A sliding rod, 9.95 mm in diameter, leaves a breaker's box through its 3 mm front wall and locks the isolator outside; this part guides it, keeps rain out, and sets the height of the isolator's frame. Distances count outwards from the wall's front face: the hole in the wall is 16.3 mm, a 13 mm coil spring round the rod needs a seat 10 mm behind the face, a 6 mm frame plate with a slot 18.4 mm high rests on the guide from 63 to 69 mm and holds it when the lock is forced, and beside the rod the isolator's sector turns from 81 mm onwards. If someone forces the locked isolator, the rod is pushed crosswise with some 3 kN at 95 mm. Polluted air, -40 to +40 °C, 600 a year.

Guiding, sealing and locating all centre on the rod's axis, so one turned tube does them together.

It is 18.2 mm in diameter outside the wall and fits the frame plate's slot with 0.2 mm of play. It reaches out 78 mm, over 3 mm short of the sector, because every millimetre of rod left unsupported adds to its bending. A 1.5 mm chamfer on the nose leads the frame on during assembly.

A 16.1 mm spigot passes through the wall and ends 10 mm behind its face, where it is the spring's seat. The shoulder rests on the wall and is welded there.

The bore is 10 mm. An O-ring groove lies 73 mm out, close to the mouth, so that water and ice stay out of nearly the whole bore. It leaves a wall of 2.45 mm. If the tube alone took a forced lock's 3 kN x 22 mm = 66 N m there, it would see about 155 MPa. Stainless 304 takes that, as it yields at about 200 MPa.

At the wall the tube needs the frame plate's help: alone it would bear 3 kN x 95 mm = 285 N m there, or 530 MPa. But the plate helps only once the slot's play is used up. A tube of 18 mm would have 0.4 mm of it. With all of that on one side, and a wall that doesn't give, it takes 2.3 kN and 430 MPa at the wall to use it up, so a forced lock could leave that tube bent. Hence the 18.2 mm: the 0.2 mm that is left takes 1.23 kN x 95 mm = 117 N m and about 215 MPa, where 304 only begins to yield at the tube's skin. It gives way right through only at some 168 N m.

Stainless 304 also needs no coating that would spoil the bore, and welds to the steel wall.

The part in OpenSCAD (millimetres):

```openscad
/*
Interlock guide. Welded through the box's front, which is z = 0; an O-ring seals the rod, and its nose leads the isolator's frame on.
*/

$fn = 96;

BOX_W = 216;
FRONT_Y = -BOX_W / 2;
INTERLOCK_D = 10;
INTERLOCK_SEAT_Y = FRONT_Y + 10;
INTERLOCK_GUIDE_D = 18.2;  // leaves 0.2 of play in the frame plate's slot, so that the plate helps before the tube bends
INTERLOCK_GUIDE_L = 78;
INTERLOCK_SEAL = 73;
SEAL_GROOVE = [3.3, 2.7];  // for a cord of 2: over the shaft's diameter, and wide
FAR = 600;

// A round bar, chamfered at both ends.
module bar(d, z0, z1, edge = 0.5) {
    rotate_extrude()
        polygon([
            [0, z0], [d / 2 - edge, z0], [d / 2, z0 + edge],
            [d / 2, z1 - edge], [d / 2 - edge, z1], [0, z1]
        ]);
}

module seal_groove(shaft, z) {
    translate([0, 0, z])
        cylinder(d = shaft + SEAL_GROOVE[0], h = SEAL_GROOVE[1], center = true);
}

r = INTERLOCK_GUIDE_D / 2;
lead = 1.5;

difference() {
    union() {
        bar(16.1, FRONT_Y - INTERLOCK_SEAT_Y, 1);
        rotate_extrude()
            polygon([
                [0, 0], [r, 0], [r, INTERLOCK_GUIDE_L - lead],
                [r - lead, INTERLOCK_GUIDE_L], [0, INTERLOCK_GUIDE_L]
            ]);
    }
    cylinder(d = INTERLOCK_D, h = 2 * FAR, center = true);
    seal_groove(INTERLOCK_D, INTERLOCK_SEAL);
}
```
